Rear half of a display case on an outdoor instrument. u is right, v is up, depth is from the front face.

The front half is 180 × 97 mm with 8 mm corners and ends at depth 9. At its left edge a tongue reaches on to 14.8, between v = -37.5 and 19. A foam bead in the front half's rim, 1 mm wide and squeezed by 0.25 mm on the back's edge, seals the seam. The circuit board's rear face is at 8.1. Tapping screws of 2.2 mm come through it from the front, tips at 13.7: (-82.3, ±42.5), (-7, ±42.5), (82, -42.5), (77, 42.5). Keys along the right edge are pressed with a few newtons.

The case sits on a flat frame seat at depth 18, 60 mm to each side. M3 threads are at (±45, -30) and (±45, 34), a 14 mm cable hole at (-20, 5). A foam frame, 4 wide and 1.5 thick, on a centreline 106 × 79 about (0, 1.5), seals that seat.

A 20 mm loudspeaker, waterproof to IP67, goes at (73, -16) and must be heard. IP65. 2,000 a year.

It is a shallow tray with many posts, so it is moulded in PC-ABS with 2.2 mm walls and drafted sides.

Six posts rise 7.7 mm from the floor to the board. The front's screws reach 5.6 mm into their 1.7 mm pilot holes, so one set of screws clamps front, board and back. Two thinner posts, at (60, 4) and (83, 4), support the board under the keys, where no screw is near.

The floor has four 3.4 mm holes and the cable's way. Round them runs a groove 1 mm deep on the outside. The 1.5 mm foam in it is squeezed by a third when the back lies hard on the frame.

The loudspeaker sits beyond the frame's edge, behind six slots that open to free air. It is cemented into its seat all round, so water that enters the slots stops at its face. A low swelling outside, 0.8 mm proud, thickens the floor there.

At the left the wall is cut for the front's tongue, with 0.1 mm of play, and the back swells outward to follow it.

The back has no lanyard slot. In the right edge, between v = 35 and 41, a slot through the floor's thickness would be blind and at most 1.6 mm deep, so no cord would pass through it, and nothing here needs a lanyard.

The model, in CadQuery:

```python
"""Display back. x is u, y is v and z is minus the depth: the front face lies on z = 0, the frame's seat on z = -18."""

import math
import cadquery as cq

DRAFT = 1  # degrees, to leave the mould
CLEAR = {2: 2.4, 2.5: 2.9, 3: 3.4, 4: 4.5, 6: 6.6}  # clearance holes
TAPPING_PILOT = 1.7
BOARD_T = 1.6
GASKET_GAP = 0.65


def slope(angle):
    return math.tan(math.radians(angle))


def level(z):
    return cq.Workplane("XY", origin=(0, 0, z))


def pins(z, spots, d, length):
    """Round pins from a level, to drill with."""
    return level(z).pushPoints(spots).circle(d / 2).extrude(length)


DISPLAY_T = 18
WEDGE_SCREWS, WEDGE_WAY, WEDGE_WAY_D = [(u, v) for u in (-45, 45) for v in (-30, 34)], (-20, 5), 14
DISPLAY_W, DISPLAY_H, DISPLAY_R = 180, 97, 8
DISPLAY_WALL = 2.2
DISPLAY_SEAM = 9
SCREEN_T = 3
DISPLAY_BOARD_Z = -DISPLAY_WALL - SCREEN_T - 2 * GASKET_GAP
KEY_POSTS = [(60, 4), (83, 4)]
BEZEL_SCREWS = [(-82.3, -42.5), (-7, -42.5), (82, -42.5), (-82.3, 42.5), (-7, 42.5), (77, 42.5)]
TONGUE_Y, TONGUE_Z, TONGUE_FLANK, TONGUE_BEND, TONGUE_PLAY = (-37.5, 19), -14.8, 6, 5, 0.1  # the tongue of the bezel, which is the front half
HUMP = (3.7, 10)  # the back follows it: how far beyond it, width
SPEAKER_AT, SPEAKER_D = (73, -16), 20
DISPLAY_SEAL_W, DISPLAY_SEAL_H, DISPLAY_SEAL_R, DISPLAY_SEAL_V = 106, 79, 6, 1.5
DISPLAY_SEAL_STRIP = 4
DISPLAY_GROOVE = 1


def stack(rows):
    """The display's outline lofted through rows of (inset, z)."""
    sections = [
        cq.Sketch()
        .rect(DISPLAY_W - 2 * by, DISPLAY_H - 2 * by)
        .vertices()
        .fillet(DISPLAY_R - by)
        .moved(cq.Location(cq.Vector(0, 0, z)))
        for by, z in rows
    ]
    return cq.Workplane("XY").placeSketch(*sections).loft(ruled=True)


def tray(depth, bevel, wall=0):
    """The back half of the display's case from its seam, or the hollow in it."""
    rows = [(wall, 0), (wall + 0.15, depth - bevel - wall * 0.4), (wall * 0.4 + bevel, depth - wall)]
    return stack([(by, -z - DISPLAY_SEAM) for by, z in rows])


def tongue(grow, x, length, rise=0.5):
    """The tongue grown all round, carried on above the seam."""
    (y0, y1), run = TONGUE_Y, TONGUE_BEND / 2 + grow
    spread = grow * math.tan(math.atan2(-DISPLAY_SEAM - TONGUE_Z, TONGUE_FLANK) / 2)
    left, right = y0 - spread, y1 + spread
    bottom, seam, top = TONGUE_Z - grow, -DISPLAY_SEAM - grow, -DISPLAY_SEAM + rise + grow
    corners = [
        (left + TONGUE_FLANK, bottom),
        (right - TONGUE_FLANK, bottom),
        (right, seam),
        (y1 + run, seam),
        (y1 + run, top),
        (y0 - run, top),
        (y0 - run, seam),
        (left, seam),
    ]
    bends = cq.selectors.BoxSelector((x, left - 0.1, seam - 0.1), (x + length, right + 0.1, seam + 0.1))
    return (
        cq.Workplane("YZ", origin=(x, 0, 0))
        .polyline(corners)
        .close()
        .extrude(length)
        .edges("|X and <Z")
        .fillet(TONGUE_BEND + grow)
        .edges(bends)
        .fillet(TONGUE_BEND - grow)
    )


def hump():
    beyond, width = HUMP
    limits = stack([(0.1, -DISPLAY_SEAM), (0.1 + DISPLAY_T * slope(DRAFT), -DISPLAY_SEAM - DISPLAY_T)])
    return tongue(beyond, -DISPLAY_W / 2, width).intersect(limits)


def posts(spots, d):
    """Posts from just inside the floor up to the board; d is the diameter at the board."""
    foot, top = floor - 0.3, DISPLAY_BOARD_Z - BOARD_T
    return level(foot).pushPoints(spots).circle(d / 2 + (top - foot) * slope(DRAFT)).extrude(top - foot, taper=DRAFT)


def seal(by):
    """The seal's outline, grown, as deep as its groove."""
    return (
        cq.Workplane("XY", origin=(0, DISPLAY_SEAL_V, -DISPLAY_T))
        .rect(DISPLAY_SEAL_W + 2 * by, DISPLAY_SEAL_H + 2 * by)
        .extrude(DISPLAY_GROOVE)
        .edges("|Z")
        .fillet(DISPLAY_SEAL_R + by)
    )


floor, (sx, sy) = DISPLAY_WALL - DISPLAY_T, SPEAKER_AT

speaker_boss = cq.Solid.makeCone(
    SPEAKER_D / 2 + 1, SPEAKER_D / 2 + 1 - 0.8 * slope(30), 0.8, cq.Vector(sx, sy, -DISPLAY_T), cq.Vector(0, 0, -1)
)
hollow = tray(DISPLAY_T - DISPLAY_SEAM, 3, DISPLAY_WALL).cut(pins(floor, [SPEAKER_AT], SPEAKER_D + 2.8, 2.5))
speaker_slots = (
    cq.Workplane("XY", origin=(sx, sy, floor))
    .rarray(8, 3.5, 2, 3)
    .rect(6, 1.4)
    .extrude(-4)
    .edges("|Z")
    .fillet(0.6)
)
half_groove = DISPLAY_SEAL_STRIP / 2 + 0.3

back = (
    tray(DISPLAY_T - DISPLAY_SEAM, 3)
    .union(cq.Workplane(obj=speaker_boss))
    .union(hump())
    .cut(hollow)
    .union(posts(BEZEL_SCREWS, 4.6))
    .union(posts(KEY_POSTS, 3))
    .cut(tongue(TONGUE_PLAY, -DISPLAY_W / 2 - 1, DISPLAY_WALL + 2 + 10 * TONGUE_PLAY))
    .cut(pins(floor, [SPEAKER_AT], SPEAKER_D + 0.2, 3))
    .cut(speaker_slots)
    .cut(pins(DISPLAY_BOARD_Z - BOARD_T, BEZEL_SCREWS, TAPPING_PILOT, -6.7))
    .cut(pins(floor, WEDGE_SCREWS, CLEAR[3], -DISPLAY_WALL))
    .cut(pins(floor, [WEDGE_WAY], WEDGE_WAY_D, -DISPLAY_WALL))
    .cut(seal(half_groove).cut(seal(-half_groove)))
)

result = back
```
